Between a robot's lithium pack and the solder side of the control board above it, something must keep sharp tails and up to 41 A of circuitry away from the cells. Four M3 standoffs end in one plane, the datum, at ±24.5 mm across and ±21 mm lengthwise, and the board's own M3 screws run into them, so far with liquid threadlocker. The board is 76 × 60 mm, and its solder tails stand 1.4 mm below its underside. The pack's strap lies 3 mm below the datum, and that space must stay free for swelling. The pack is slid in from the rear, under the guard. Chest panels 61.6 mm apart limit the length. One robot is built a year, for indoor use.

The guard has to insulate and must not feed a fire, which rules out sheet metal and ordinary ABS. I print it solid in V0-rated ABS, since one a year doesn't justify a mould. Liquid threadlocker can crack ABS, and the board's screws would carry it through the guard's holes, so I change these four for M3 screws with a dry nylon locking patch, and no liquid goes on them. It is a closed plate 76 × 60 mm, the same as the board, and 1.6 mm thick, with no openings except the four screw holes. Bosses 7 mm across and 2.4 mm high carry the board, so the 1.4 mm solder tails end 1 mm above the plate. The underside is flat and lies on the standoffs, which keeps the 3 mm below it free. That face goes on the print bed, so the bosses build upward without supports. A 0.6 mm chamfer round the lower edge keeps a lifted pack from catching as it slides in.

The part in CadQuery (millimetres):

```python
"""Battery guard. Closed insulating plate between the pack and the control board's solder side. It lies on the four standoffs, held by the board's own screws; z = 0 is their end plane."""

import cadquery as cq

M3_CLEAR = 3.4  # the screws have a dry nylon locking patch, since liquid threadlocker can crack ABS
POSTS = [(x, y) for x in (-24.5, 24.5) for y in (-21, 21)]
BOARD = (76, 60)
GUARD_T, GUARD_CHAMFER = 1.6, 0.6
GUARD_BOSS_D, GUARD_BOSS_H = 7, 2.4  # they carry the board, whose solder tails end 1 above the plate


guard = (
    cq.Workplane("XY")
    .box(*BOARD, GUARD_T, centered=(True, True, False))
    .edges("|Z")
    .fillet(3)
    .faces("<Z")
    .edges()
    .chamfer(GUARD_CHAMFER)  # leads the pack in
)
bosses = (
    cq.Workplane("XY")
    .workplane(offset=GUARD_T)
    .pushPoints(POSTS)
    .circle(GUARD_BOSS_D / 2)
    .extrude(GUARD_BOSS_H)
)
screw_holes = (
    cq.Workplane("XY")
    .pushPoints(POSTS)
    .circle(M3_CLEAR / 2)
    .extrude(GUARD_T + GUARD_BOSS_H)
)

result = guard.union(bosses).cut(screw_holes)
```
